- 150 a year, for a cleanroom pre-aligner's earthed box.
- The wall holds up the deck's rear edge. With the unit bolted down, people must reach the floor boards, lift motor and belt under the deck, out to x ±108, and the lead screw above it.
- Datum: x from the middle, y inward from the outer face, z from the base's underside.
- Base: notch 233.2 x 8, M2.5 threads at x 0 and ±103.5, z 3.2.
- Deck: 6.35 thick, underside z 96, edge y 7, same threads at z 99.2. Loaded it weighs 3 kg; a wiping hand adds 20 N.
- Cover: rests at z 140.8, M3 at x 0 and ±103.5, y 4. Its wings, beyond x ±117.1, inner face y 2.1, are screwed to the opposite wall.
- Service panel, to lie flush: 227.5 x 128.5 x 1.2, middle z 71.5, M3 at x ±32 and ±96, z 11 and 132. Holes of 5.5 at x 0 and ±103.5, z 99.2, let the heads of the deck's screws through.

Access and support pull against each other here: the wall should be mostly open, yet carry the deck. Two windows 220 mm long, 76 and 20 high, open the space below and above the deck. They reach 110 mm from the middle, past the outermost board at 108.

The bar left between them is 15 mm high and has a groove 1 mm deep for the deck's edge. With 3 x 9.81 + 20 = 49 N at mid-span, it sees 49 x 220 / 4 / 246 mm³ = about 11 MPa, which is little for 6061-T6.

The wall is milled from 8 mm plate and nickel plated, so that it conducts as part of the frame. A recess 1.2 mm deep takes the service panel flush, with threads for its eight screws round the windows.

The end rebates are 2.9 mm deep. That leaves the cover's wings 0.8 mm of play, since the opposite wall already fixes them.

CAD program (build123d, mm):

```python
"""Rear wall. Belt, fuse, both floor boards, lift motor and coupling are changed, and guide and lead screw greased, through its windows"""

from build123d import *

PLATE = 6.35
SHEET = 1.2
GROOVE_PLAY = 0.15  # round a plate whose two faces are cut in two set-ups
PITCH = {2: 0.4, 2.5: 0.45, 3: 0.5, 4: 0.7, 5: 0.8, 8: 1.25}
CLEAR = {2: 2.4, 2.5: 2.9, 3: 3.4, 4: 4.5}
COUNTERBORE = {2: 4.5, 2.5: 5, 3: 6, 4: 8}
TOP_Z = 142
WALL_L, WALL_T, WALL_H = 233, 8, TOP_Z - SHEET
WING_X, WING_Z, REBATE = 128, 10, 2.1  # the wall runs on behind the cover
REAR_REBATE = REBATE + 0.8  # the cover's wings are screwed to the front wall, and have their play at the rear one
FRAME_SCREW_X = (-103.5, 0, 103.5)
EDGE_THREAD = 7  # depth of the threads in the plates' edges
DECK_Z = 96
DECK_GROOVE = 1
FRAME_SCREW_Z = (PLATE / 2, DECK_Z + PLATE / 2)
HATCH_L = 228
HATCH_H = 129
HATCH_Z = 71.5
HATCH_R = 8.5
HATCH_MARGIN = 4
HATCH_WINDOWS = [(53, 220, 76), (116, 220, 20)]  # under and over the deck: z, length, height
HATCH_SCREW_X = (-96, -32, 32, 96)
UP = (0, 0, 1)
RIGHT = (1, 0, 0)
BACK = (0, 1, 0)
FRONT = (0, -1, 0)
STANDS, HANGS = (Align.CENTER, Align.CENTER, Align.MIN), (Align.CENTER, Align.CENTER, Align.MAX)


def at(x, y, z, way=UP):
    """A place whose z axis points the given way."""
    return Location(Plane((x, y, z), x_dir=BACK if way[0] else RIGHT, z_dir=way))


def drill(places, d, depth):
    with Locations(*places):
        Cylinder(d / 2, depth, align=HANGS, mode=Mode.SUBTRACT)


def tap(places, d, depth):
    """Blind threads; the tap drill goes three pitches deeper."""
    drill(places, d, depth)
    drill(places, d - PITCH[d], depth + 3 * PITCH[d])


def counterbore(places, d, sink, depth):
    drill(places, COUNTERBORE[d], sink)
    drill(places, CLEAR[d], depth)


def corner(sketch, x, y):
    return sketch.vertices().sort_by_distance((x, y, 0))[0]


WALL_THREADS = [at(x, WALL_T / 2, WALL_H) for x in FRAME_SCREW_X]
HATCH_SCREWS = [(x, k * (HATCH_H / 2 - HATCH_MARGIN)) for x in HATCH_SCREW_X for k in (-1, 1)]  # from the panel's middle


def plain_wall(rebate):
    """What both walls share. The outer face lies at y = 0."""
    with BuildPart() as part:
        with BuildSketch(Plane.XZ) as face:
            Rectangle(WALL_L, WALL_H, align=(Align.CENTER, Align.MIN))
            with Locations((0, WING_Z)):
                Rectangle(2 * WING_X, WALL_H - WING_Z, align=(Align.CENTER, Align.MIN))
            fillet([corner(face, side * WALL_L / 2, WING_Z) for side in (-1, 1)], 3.5)
        extrude(amount=-WALL_T)
        with GridLocations(WALL_L + 20, 0, 2, 1):
            Box(20, 2 * rebate, WALL_H, align=STANDS, mode=Mode.SUBTRACT)
        with Locations((0, WALL_T, DECK_Z)):
            Box(2 * WING_X, 2 * DECK_GROOVE, PLATE + GROOVE_PLAY, align=STANDS, mode=Mode.SUBTRACT)
        counterbore([at(x, 0, z, FRONT) for x in FRAME_SCREW_X for z in FRAME_SCREW_Z], 2.5, 2.5, WALL_T)
        tap(WALL_THREADS, 3, EDGE_THREAD)
    return part.part


with BuildPart() as part:
    add(plain_wall(REAR_REBATE))
    with BuildSketch(at(0, 0, HATCH_Z, FRONT)):
        RectangleRounded(HATCH_L, HATCH_H, HATCH_R)
    extrude(amount=-SHEET, mode=Mode.SUBTRACT)
    with BuildSketch(Plane.XZ):
        for z, length, height in HATCH_WINDOWS:
            with Locations((0, z)):
                RectangleRounded(length, height, HATCH_R)
    extrude(amount=-WALL_T, mode=Mode.SUBTRACT)
    drill([at(x, 0, HATCH_Z + z, FRONT) for x, z in HATCH_SCREWS], 3, WALL_T)  # M3

result = part.part
```
